When a press's front shutter is down, a gap remains between it and the bolster, wide enough for an arm. This part travels with the shutter and closes that gap. Measure from the press's centre line and forward from the bolster's front edge: the back of the shutter's bottom bar is at 227 mm. The shutter is lowered in from above at assembly, past guides and trays that come to 860 mm from the centre line and reach 49.5 mm forward. Further forward a cable hangs at 894 mm. The uprights, which bound the gap at each end, stand at 950 mm. The bed offers a landing on each side from 850 mm outwards, 60 to 95 mm forward. A spring reel carries the shutter's weight of about 500 N, so little of it lands there. Each press has one, so 20 a year.

A flat plate is enough, because the shutter's bar stiffens its front edge and almost no weight rests on it. It is laser cut from 2.28 mm DC01 sheet, welded to the back of the bar and painted with the shutter. At that thickness it weighs about 7 kg, which the spring reel has to carry with the rest.

The rear edge stops 6 mm short of the bolster, so it runs clear but leaves no room for a hand. The plate is 1,760 mm wide at the front. That puts 30 mm of each end on the bed's landings and keeps 14 mm from the cable. From 55 mm forward of the bolster back to the rear edge it steps in to 1,710 mm, which passes the guides and trays with 5 mm at each side. Without the step it would catch on them on the way down.

By itself the plate leaves a hole at each end, 70 mm wide from plate to upright and up to 129 mm long from bed to bar, through which an arm can reach the dies from below. The cable rules out a wider plate, so the uprights' designer is asked for a fixed 3 mm steel plate on each front upright, and the press must not run without them. Each lies on the bed's landing and reaches from 6 to 221 mm forward of the bolster. Its inner edge follows the end of this part 6 mm away: it stands 861 mm from the centre line up to 49 mm forward of the bolster, and 886 mm from there on. A flange 30 mm high, turned up against the upright, takes two M8 screws 80 and 190 mm forward of the bolster, which keeps them clear of the oil drain bored in the upright at 35 mm. The model doesn't have these fixed plates yet.

The part in CadQuery (millimetres):

```python
"""Shutter sill.

x and y count from the press's centre, with the front at -Y: the bolster's front edge is at y = -475.
The underside is at z = 0.
"""

import cadquery as cq

SHEET = 2.28
BOLSTER = (1850, 950, 230)
SHUTTER_Y = -715
SHUTTER_BAR = (25.4, 88.9)
SILL_Y = BOLSTER[1] / 2 + 6
SILL_X = (855, 880)
SILL_STEP_Y = 530

half = [
    (SILL_X[1], SHUTTER_Y + SHUTTER_BAR[0] / 2),
    (SILL_X[1], -SILL_STEP_Y),
    (SILL_X[0], -SILL_STEP_Y),
    (SILL_X[0], -SILL_Y),
]  # stepped to pass the gibs

sill = (
    cq.Workplane("XY")
    .polyline(half + [(-x, y) for x, y in half[::-1]])
    .close()
    .extrude(SHEET)
)

# outer corners of the step
sill = (
    sill.edges("|Z")
    .filter(lambda e: abs(e.Center().x) > SILL_X[1] - 1 and e.Center().y > -SILL_STEP_Y - 1)
    .fillet(5)
)

# inner corners of the step
sill = (
    sill.edges("|Z")
    .filter(lambda e: abs(e.Center().x) < SILL_X[0] + 1 and abs(e.Center().y + SILL_STEP_Y) < 1)
    .fillet(3)
)

# corners of the rear edge
sill = sill.edges("|Z").filter(lambda e: e.Center().y > -SILL_Y - 1).fillet(5)

result = sill
```
